- Swinging anchor for the slack end of a hoist's load chain; it stops the chain from running out.
- Datum: pivot axis and chain centre plane.
- Pivot pin: 15.8 mm, with a shoulder 4 mm from the centre plane. The lug has the room from 4 to 18.5 mm, up to a washer.
- Chain screw: 10 mm, parallel to the pivot, 58 mm from it. The chain pulls in the centre plane. The screw's nut sits on the lug's far side.
- Normally only slack chain hangs here, under 100 N.
- At run-out the lug swings 18 degrees until the nut lies on the hoist's rim, about 24 mm from the centre plane. The chain then pulls 14.7 kN, the rim pushes back with 9.6 kN, and the pivot takes 6.4 kN.
- Damp air. 8,000 a year.

Run-out decides this piece. Chain and rim push on opposite sides of the lug, so they twist it out of its own plane. As an upper estimate, 14.7 kN × 11 mm + 9.6 kN × 13 mm gives about 290 N m. On a shank of 14 × 14 mm, less its draft, that is about 700 MPa. It calls for 42CrMo4 hardened to about 45 HRC, and for all the thickness the room allows: 14 mm of 14.5.

Drop forging gives an eye at each end and a solid shank between, with little to cut. The parting lies at mid-thickness, with 5 degrees of draft each way and 1.5 mm edge radii. Radii of 10 mm lead the shank into the eyes, where the bending would otherwise meet a corner.

The pivot eye is 30 mm across with a 16 mm hole, 0.2 mm larger than the pin so that the lug swings freely. The lower eye is 21 mm with a 10.2 mm hole. Both holes are drilled before hardening.

CAD program (CadQuery, mm):

```python
"""Slack lug. The origin is on the pivot axis at mid-thickness, 11 mm from the chain's centre plane."""

import math

import cadquery as cq

ANCHOR_HOLE = 10.2
LUG_L = 58
LUG_T, LUG_EYE, LUG_END, LUG_BORE = 14, 30, 21, 16  # when the chain runs out, it swings until its nut lies on the body's rim and takes a whole fall's load
LUG_W = 14
NECK_R = 10


def neck(eye_d):
    """Height of the neck fillet's centre from the eye's, and its tangent point on the eye."""
    r = eye_d / 2
    x = LUG_W / 2 + NECK_R
    y = math.sqrt((r + NECK_R) ** 2 - x**2)
    k = r / (r + NECK_R)
    return y, x * k, y * k


def lug_forging():
    eye_y, eye_tx, eye_ty = neck(LUG_EYE)
    end_y, end_tx, end_ty = neck(LUG_END)
    half_w = LUG_W / 2
    return (
        cq.Workplane("XY")
        .moveTo(half_w, -LUG_L + end_y)
        .lineTo(half_w, -eye_y)
        .tangentArcPoint((eye_tx, -eye_ty), relative=False)
        .threePointArc((0, LUG_EYE / 2), (-eye_tx, -eye_ty))
        .tangentArcPoint((-half_w, -eye_y), relative=False)
        .lineTo(-half_w, -LUG_L + end_y)
        .tangentArcPoint((-end_tx, -LUG_L + end_ty), relative=False)
        .threePointArc((0, -LUG_L - LUG_END / 2), (end_tx, -LUG_L + end_ty))
        .tangentArcPoint((half_w, -LUG_L + end_y), relative=False)
        .close()
        .extrude(LUG_T / 2, taper=5)
        .faces(">Z")
        .edges()
        .fillet(1.5)
        .mirror("XY", union=True)
    )


lug = (
    lug_forging()
    .faces(">Z")
    .workplane(origin=(0, 0, 0))
    .hole(LUG_BORE)
    .faces(">Z")
    .workplane(origin=(0, -LUG_L, 0))
    .hole(ANCHOR_HOLE)
)

result = lug
```
